Holder for a micro servo that drives one gripper finger, and for the pivot of a second finger geared to the first. 500 a year, for school use.

Datum: the plane on which the servo's lugs bear from below, at the middle of its case; y along the case.

- Case 12 by 23 mm, rising 5 mm above datum; lug holes at y ±14 for 2.2 mm tapping screws. A tower above the case spans y −11.5 to 3.2, with the output at y −5.75.
- The second finger turns at y 8.25, its underside 11.5 mm up, on an M3 screw with a 4.9 mm shoulder. That screw must not loosen.
- Gear teeth, 13.9 mm up, push this pivot sideways with 28 N at stall. A hand on the fingertip adds 270 N mm.
- A bracket lies behind: underside 6.6 mm up, front edge 13 mm behind the case's middle, M2.5 countersunk screws 21 mm behind it at y ±7.

The second pivot stands over the servo's case, so the holder must bridge the case and still let the tower through. A printed PLA part does both without a tool. It stands on the lug face, with support under the bridge.

The window is 12.5 by 23.5 mm. At one end it stops 5.25 mm up, just above the case, under a bridge 3.25 mm thick. On this stands a post of 4.6 mm radius, ending 0.1 mm below the finger. Its base sees 28 × 5.4 + 270 = 421 N mm, about 6 MPa across the layers.

The pivot screw tightens on a brass heat-set insert, so creep in the print cannot loosen it. A pilot 5.1 mm wide and 1.8 mm deep steadies its shoulder.

A tongue 24 mm wide and 6.6 mm thick reaches back under the bracket, with sunk screw heads. A step in front of the bracket's edge, with 0.1 mm of play, takes pushes from ahead.

The model, in FreeCAD:

```python
"""Servo collar. The origin is the middle of the servo's window, on the face that its lugs bear on."""

import FreeCAD as App
import Part
from FreeCAD import Vector

SIDES = (-1, 1)  # right, left
AXLE_Z = 19.5
MOTOR_H = 10
DECK_Z = AXLE_Z + MOTOR_H / 2
SPACER_T, BOARD_T = 1.6, 1.6
BOARD_Z = DECK_Z + SPACER_T
BOARD_TOP = BOARD_Z + BOARD_T
BLADE_T = 0.9
BLADE_TAB_Z = BOARD_TOP
BRACKET_Z = BLADE_TAB_Z + BLADE_T
BRACKET_X = (21, 41)
COLLAR_Z, COLLAR_H, COLLAR_L, COLLAR_WALL, SERVO_PLAY = 22, 8.5, 32.5, 1.3, 0.25
TONGUE_X, TONGUE_W, TONGUE_SCREW = 27, 24, (33, 7)
TONGUE_SINK = 2.2
PIVOT_POST_R = 4.6
PIVOT_PILOT_D = 5.1
PIVOT_PILOT_L = 1.8
INSERT_D = 4
PIVOT_X, PIVOT_Y = 54, 7
SERVO_L, SERVO_W, SERVO_H, SERVO_OFFSET = 23, 12, 24, 5.75
SERVO_LUG_T = 2.5
SERVO_HOLES = 28
SERVO_LUG_TOP = 19
FINGER_Z = 35
KEEL_T = 1.5
PIVOT_Z = FINGER_Z - KEEL_T - 0.1
SUNK_HEAD_D = 4.7
SUNK_CLEAR = 2.9
TAP_PILOT = 1.7
TAP_LONG = 9.5


def about(middle, size):
    return middle - size / 2, middle + size / 2


def block(xs, ys, zs):
    """A box between two values on each axis."""
    size = [abs(b - a) for a, b in (xs, ys, zs)]
    return Part.makeBox(*size, Vector(min(xs), min(ys), min(zs)))


def upright(edge):
    """Whether an edge of a box is parallel to z."""
    return edge.BoundBox.ZLength > 1


def sunk_hole(d, bore_d, head_d, depth, through):
    """A bore up from z = 0 that ends in a 90 degree seat, which holds a countersunk head's top at that depth."""
    bore_l = depth - (bore_d - head_d) / 2
    bore = Part.makeCylinder(bore_d / 2, bore_l)
    seat = Part.makeCone(bore_d / 2, d / 2, (bore_d - d) / 2, Vector(0, 0, bore_l))
    return bore.multiFuse([seat, Part.makeCylinder(d / 2, through)]).removeSplitter()


half = SERVO_W / 2 + SERVO_PLAY + COLLAR_WALL
pivot = 2 * PIVOT_Y - SERVO_OFFSET
bridge = SERVO_H - SERVO_LUG_TOP + SERVO_PLAY
top = PIVOT_Z - COLLAR_Z

body = block((-half, half), about(0, COLLAR_L), (0, COLLAR_H))
body = body.makeFillet(0.8, [e for e in body.Edges if upright(e)])
step = block((BRACKET_X[1] - PIVOT_X + 0.1, 0), about(0, TONGUE_W), (0, COLLAR_H))
tongue = block((TONGUE_X - PIVOT_X, -half), about(0, TONGUE_W), (0, BRACKET_Z - COLLAR_Z))
tongue = tongue.makeFillet(2, [e for e in tongue.Edges if upright(e) and e.CenterOfMass.x < -half - 1])
collar = body.multiFuse([step, tongue]).removeSplitter()

screw_hole = sunk_hole(SUNK_CLEAR, SUNK_HEAD_D + 0.5, SUNK_HEAD_D, TONGUE_SINK, COLLAR_H)
for side in SIDES:
    collar = collar.cut(screw_hole.translated(Vector(TONGUE_SCREW[0] - PIVOT_X, side * TONGUE_SCREW[1], 0)))

# window for the SG90 case; a bridge over its low end carries the left finger's post
window = about(0, SERVO_W + 2 * SERVO_PLAY), about(0, SERVO_L + 2 * SERVO_PLAY)
collar = collar.cut(block(*window, (0, bridge)))
collar = collar.cut(block(window[0], (window[1][0], pivot - PIVOT_POST_R - 0.1), (0, COLLAR_H)))
post = Part.makeCylinder(PIVOT_POST_R, top - COLLAR_H, Vector(0, pivot, COLLAR_H))
collar = collar.fuse(post).removeSplitter()

# a pilot for the pivot screw's shoulder, over the hole for an M3 heat-set insert
collar = collar.cut(Part.makeCylinder(INSERT_D / 2, top, Vector(0, pivot, 0)))
collar = collar.cut(Part.makeCylinder(PIVOT_PILOT_D / 2, PIVOT_PILOT_L, Vector(0, pivot, top - PIVOT_PILOT_L)))
collar = collar.cut(Part.makeCone(PIVOT_PILOT_D / 2, PIVOT_PILOT_D / 2 + 0.3, 0.3, Vector(0, pivot, top - 0.3)))
for side in SIDES:
    collar = collar.cut(Part.makeCylinder(TAP_PILOT / 2, TAP_LONG - SERVO_LUG_T + 0.6, Vector(0, side * SERVO_HOLES / 2, 0)))

result = collar.removeSplitter()
Part.show(result)
```
